Where a cable leaves a hand-held tester, a 20 N tug must not reach the solder inside, and the cable must not kink at the wall.

Datum: the cable's axis, on the wall's outer face. x points outward along the cable, z up, in mm.

- Cable: round, 4 in diameter, polyurethane jacket
- Wall: 1.6 thick, with a notch 7.2 wide whose floor is at z -3.5; inside the wall there is room
- The cable lies in a trough that is open below: roof at z 5, one side wall at y -4.9 beside the notch, a removable drive unit at y 8.1
- The bench is at z -9
- The next cable guide stands at x 19.9

The cable is bent each time the drive unit is taken out. Oil and dust get everywhere. 10,000 a year; fitting must need no tool.

I mould the bush onto the cable in TPU, because it fuses with a polyurethane jacket. Over the bush's 20.4 mm length the 20 N is then a shear of only 20 / (π x 4 x 20.4) = 0.08 MPa, with no clamp to pinch the cores.

A neck 7 mm wide fills the notch. Behind the wall it has a barb on each side that overlaps the wall by 0.6 mm; in front a flange 1.8 mm thick stops it. The barbs taper, so the bush is pushed in by hand, and a tug draws their square backs against the wall.

Outside, the body tapers from 8.2 to 6.6 mm. Four rows of windows leave only narrow spines round a sleeve of 5.4 mm, so the tail bends with the cable and spreads the bend along its length.

A flat wing, 9 mm long, lies against the trough's roof. It keeps the bush from turning, or from being levered upward.

CAD program (build123d, mm):

```python
"""Lead bush. The lead's strain relief, moulded onto its jacket; the origin is on its axis, at the trough's front wall."""

import math
from build123d import *
from build123d import draft as draft_faces

ADD = Mode.ADD
CUT = Mode.SUBTRACT
TROUGH_Z = 14
BUSH_Z = 9
BUSH_L = 16.7
BUSH_D = (8.2, 6.6)
BUSH_FLANGE = (1.8, 9.2)
BUSH_WING = (9, 5.8)
LEAD_D = 4
BUSH_SLOT_X, BUSH_SLOT_PITCH, BUSH_SLOTS, BUSH_SLOT_W, BUSH_SPINES, BUSH_SLEEVE_D = 5, 3, 4, 1.4, (1.6, 1.2), 5.4
BUSH_NECK = 7
BUSH_NECK_L = 1.7
BUSH_BARB = (2, 0.7)
ALONG_X, DOWN = Rot(0, 90, 0), Rot(180, 0, 0)


def tan(degrees):
    return math.tan(math.radians(degrees))


def polygon(plane, points):
    """A sketch through points (u, v), or (u, v, corner radius)."""
    area = sum(a[0] * b[1] - b[0] * a[1] for a, b in zip(points, [*points[1:], points[0]]))
    with BuildSketch(plane) as sketch:
        Polygon(*[p[:2] for p in points[:: 1 if area > 0 else -1]], align=None)
        for u, v, radius in (p for p in points if len(p) > 2 and p[2]):
            fillet(sketch.vertices().sort_by_distance((u, v, 0))[0], radius)
    return sketch.sketch


def span(middle, size):
    return (middle - size / 2, middle + size / 2)


def both(half):
    return (-half, half)


def mirrored(points):
    """A closed outline from its half on +v."""
    return [*points, *[(p[0], -p[1], *p[2:]) for p in points[::-1] if p[1]]]


def pad(points, z, draft=0, mode=ADD, edge=0, plane=Plane.XY):
    """An outline (x, y), extruded from z[0] to z[1]; it narrows by the draft on its way, and its far end has edges of radius edge."""
    way, turn = (1, Location()) if z[1] > z[0] else (-1, DOWN)
    with BuildPart() as boss:
        extrude(polygon(Plane.XY, [(x, way * y, *radius) for x, y, *radius in points]), abs(z[1] - z[0]))
        if draft:
            draft_faces(boss.faces().sort_by(Axis.Z)[1:-1], Plane.XY, draft)
        if edge:
            fillet(boss.faces().sort_by(Axis.Z)[-1].edges(), edge)
    add(plane.offset(z[0]) * (turn * boss.part), mode=mode)


def block(x, y, z, r=0, draft=0, mode=ADD, edge=0):
    pad([(x[0], y[0], r), (x[1], y[0], r), (x[1], y[1], r), (x[0], y[1], r)], z, draft, mode, edge)


def run_x(points, x, mode=ADD):
    """An outline (y, z), extruded from x[0] to x[1]."""
    extrude(polygon(Plane.YZ.offset(min(x)), points), abs(x[1] - x[0]), dir=(1, 0, 0), mode=mode)


def block_x(x, y, z, r=0, mode=ADD):
    run_x([(y[0], z[0], r), (y[1], z[0], r), (y[1], z[1], r), (y[0], z[1], r)], x, mode)


def rods(places, d, x, mode=ADD, draft=0):
    """Round bosses or holes along x, at places (y, z), of diameter d at x[0]."""
    length = abs(x[1] - x[0])
    with Locations(*[Pos(sum(x) / 2, y, z) * Rot(0, math.copysign(90, x[1] - x[0]), 0) for y, z in places]):
        if draft:
            Cone(d / 2, d / 2 - length * tan(draft), length, mode=mode)
        else:
            Cylinder(d / 2, length, mode=mode)


def turned(profile, at=Location(), mode=ADD):
    """A profile (r, z), revolved about the z axis of at."""
    revolve(at * polygon(Plane.XZ, profile), Axis.Z.located(at), mode=mode)


roof, (flange_t, flange_w), (wing_l, wing_y), neck = TROUGH_Z - BUSH_Z, BUSH_FLANGE, BUSH_WING, BUSH_NECK / 2
with BuildPart() as bush:
    block_x((0, flange_t), span(0, flange_w), (-flange_w / 2, roof), r=0.8)
    block((0, wing_l), (-flange_w / 2, wing_y), (roof - 1, roof), r=1.2)
    block((0, wing_l), span(0, LEAD_D), (0, roof))
    # The neck, with two barbs that snap in behind the wall
    pad(mirrored([(0, neck), (-BUSH_NECK_L, neck), (-BUSH_NECK_L, neck + BUSH_BARB[1]), (-BUSH_NECK_L - BUSH_BARB[0], neck - 0.3)]), (-neck, roof))
    turned([(0, flange_t), (BUSH_D[0] / 2, flange_t), (BUSH_D[1] / 2, BUSH_L, 0.5), (0, BUSH_L)], ALONG_X)
    with BuildPart(mode=CUT):  # windows between four spines, down to the sleeve round the lead
        for k in range(BUSH_SLOTS):
            block(span(BUSH_SLOT_X + k * BUSH_SLOT_PITCH, BUSH_SLOT_W), span(0, flange_w), (-flange_w / 2, roof - 1))
        block(both(BUSH_L), span(0, BUSH_SPINES[0]), both(roof), mode=CUT)
        block(both(BUSH_L), both(roof), span(0, BUSH_SPINES[1]), mode=CUT)
        rods([(0, 0)], BUSH_SLEEVE_D, both(BUSH_L), CUT)
    rods([(0, 0)], LEAD_D, both(BUSH_L), CUT)

result = bush.part
```
